We need the mount that joins a feeler arm to the front bogie of our pallet wrapper, 300 a year. The arm can be unbolted for delivery.

All positions are from the kingpin's axis at floor level. A steel beam, 50 high, crosses the bogie; its rear face is 130 ahead and spans 68 to 118 up. The arm's flange lies against your outer face, 236 to the right. It covers 11 to 123 ahead and 153 to 200 up, and has two M10 bolts 27 and 107 ahead, both 178 up. The bolts reach 14.5 past the flange. Two flat braces will join your outer face to the beam, at its top and bottom edges, reaching back to 42 ahead. The front wheel's outer side is 157 to the right.

Worst case, the arm is pushed forwards with 4 kN, 125 outside the mounting face.

The push on the arm tries to pry its flange off. With the bolts 80 mm apart, the rear one sees about 4 × 125 / 80 = 6.3 kN. I choose 12.7 mm S235 plate, so that an M10 thread runs 1.27 diameters deep in the plate itself and no nuts are needed behind.

The plate stands upright behind the beam. Its front edge is welded to the beam's rear face over the full 50 mm and runs on up to 200 mm above the floor, level with the flange's top. It reaches back to 10 mm ahead of the kingpin, so the whole flange is backed.

Laser cutting gives the outline and the holes are then tapped. The bolts sit 60 mm above the beam and its braces. That free height is the flexible part, and it needs a load test.

The part in build123d (millimetres):

```python
"""Arm post. y runs ahead from the kingpin's axis and z up from the floor; x = 0 is the plate's inner face, 223 to the right of that axis."""

import math
from build123d import *

T12 = 12.7


def outline(*corners):
    """A flat face through corners (x, y) or (x, y, radius)."""
    points, ends = [Vector(c[0], c[1]) for c in corners], []
    for k, (p, c) in enumerate(zip(points, corners)):
        a, b = (points[k - 1] - p).normalized(), (points[(k + 1) % len(points)] - p).normalized()
        r, half = c[2] if len(c) > 2 else 0, math.radians(a.get_angle(b)) / 2
        ends.append((p + a * (r / math.tan(half)), p + (a + b).normalized() * (r / math.sin(half) - r), p + b * (r / math.tan(half))) if r else (p, None, p))
    edges = []
    for (start, middle, end), following in zip(ends, ends[1:] + ends[:1]):
        if middle is not None:
            edges.append(Edge.make_three_point_arc(start, middle, end))
        if (following[0] - end).length > 1e-6:
            edges.append(Edge.make_line(end, following[0]))
    face = Face(Wire(edges))
    return face if face.normal_at().Z > 0 else -face


def holes(d, *places):
    with Locations(*places):
        Circle(d / 2, mode=Mode.SUBTRACT)


CROSS_Y, CROSS_Z, CROSS = 145, 93, (30, 50)
POST_BOLTS = (27, 107)
ARM_Z = 178

back, low = CROSS_Y - CROSS[0] / 2, CROSS_Z - CROSS[1] / 2
with BuildPart() as post:
    with BuildSketch(Plane.YZ):
        add(outline((10, ARM_Z - 22, 6), (30, low, 10), (back, low), (back, ARM_Z + 22, 10), (10, ARM_Z + 22, 6)))
        holes(10, *((y, ARM_Z) for y in POST_BOLTS))
    extrude(amount=T12)

result = post.part
```
